The robot's extinguisher nozzle tilts through 110 degrees, but its hose must stay still. This part joins them: it feeds powder and nitrogen at 14 bar from a fixed hose into the turning hub.

Datum: the tilt axis, where it leaves the outer face of a fixed aluminium cheek. The cheek has a 28 mm bore and four M4 threads on a 44 mm circle, at 45 degrees to the vertical. The hub's spigot is 15.9 mm across and ends 12 mm out from the face. An O-ring, 12.5 × 2, sits in its groove, 12.5 mm across at the root, from 4 to 6.6 mm out.

The hose hangs straight down, 17 mm out, on a tail with 12 mm of M12 × 1.5 thread and a 9 mm way behind it. A cover leaves 40 mm outward. 40 a year.

The seal needs a round, smooth bore true to the tilt axis, so the part is turned from 6061-T6 and only the inlet and screw holes are milled.

A 3 mm pilot, 0.02 mm under the cheek's 28 mm bore, centres it. The 16 mm gland bore squeezes the O-ring from 2 to 1.75 mm, about 12%. A tapered mouth leads the ring in without cutting it.

The bore is 22 mm deep. The spigot ends at 12 mm and the 9 mm inlet spans 12.5 to 21.5 mm, so the hub never covers it. Six millimetres of floor remain, for a length of 28 mm outside the cheek.

Outside, the body is 56 mm across, enough for the 44 mm screw circle. A flat spot 26 mm below the axis seats the hose tail. Pressure pushes the part off with 1.4 × 201 = 281 N, shared by four M4 screws.

The model, in CadQuery:

```python
"""Swivel."""

import cadquery as cq

CLEAR = {3: 3.4, 4: 4.5, 5: 5.5, 6: 6.6, 8: 9}
CHEEK_PCD = 44
SPIGOT_D = 16
CHEEK_THROAT = 28
SWIVEL_PILOT = 3
AGENT_BORE = 9
SWIVEL_D, SWIVEL_L, SWIVEL_PORT, SWIVEL_FLAT, BARB_THREAD = 56, 28, 17, 26, 12

SWIVEL_BORE = 22
SWIVEL_TOP = cq.Workplane("XY", origin=(0, 0, SWIVEL_L))
SWIVEL_INLET = cq.Workplane("XZ", origin=(0, -SWIVEL_FLAT, SWIVEL_PORT))
SWIVEL_FACE = [(CHEEK_THROAT / 2 - 0.51, -SWIVEL_PILOT), (CHEEK_THROAT / 2 - 0.01, 0.5 - SWIVEL_PILOT), (CHEEK_THROAT / 2 - 0.01, 0), (SWIVEL_D / 2, 0)]
SWIVEL_GLAND = [(SPIGOT_D / 2 + 0.6, -SWIVEL_PILOT), (SPIGOT_D / 2, 1.5 - SWIVEL_PILOT), (SPIGOT_D / 2, SWIVEL_BORE)]

swivel = (
    cq.Workplane("XZ")
    .polyline([*SWIVEL_FACE, (SWIVEL_D / 2, SWIVEL_L), (0, SWIVEL_L), (0, SWIVEL_BORE), *SWIVEL_GLAND[::-1]])
    .close()
    .revolve(360, (0, 0, 0), (0, 1, 0))
    .copyWorkplane(SWIVEL_TOP)
    .polarArray(CHEEK_PCD / 2, 45, 360, 4)
    .circle(CLEAR[4] / 2)
    .cutBlind(-SWIVEL_L)
    .copyWorkplane(SWIVEL_INLET)
    .circle(18 / 2)
    .cutBlind(10)
    .copyWorkplane(SWIVEL_INLET)
    .circle(12 / 2)
    .cutBlind(-(BARB_THREAD + 2.5))
    .copyWorkplane(SWIVEL_INLET)
    .circle(10.5 / 2)
    .cutBlind(-(BARB_THREAD + 5))
    .copyWorkplane(SWIVEL_INLET)
    .circle(AGENT_BORE / 2)
    .cutBlind(-SWIVEL_FLAT)
)

result = swivel
```
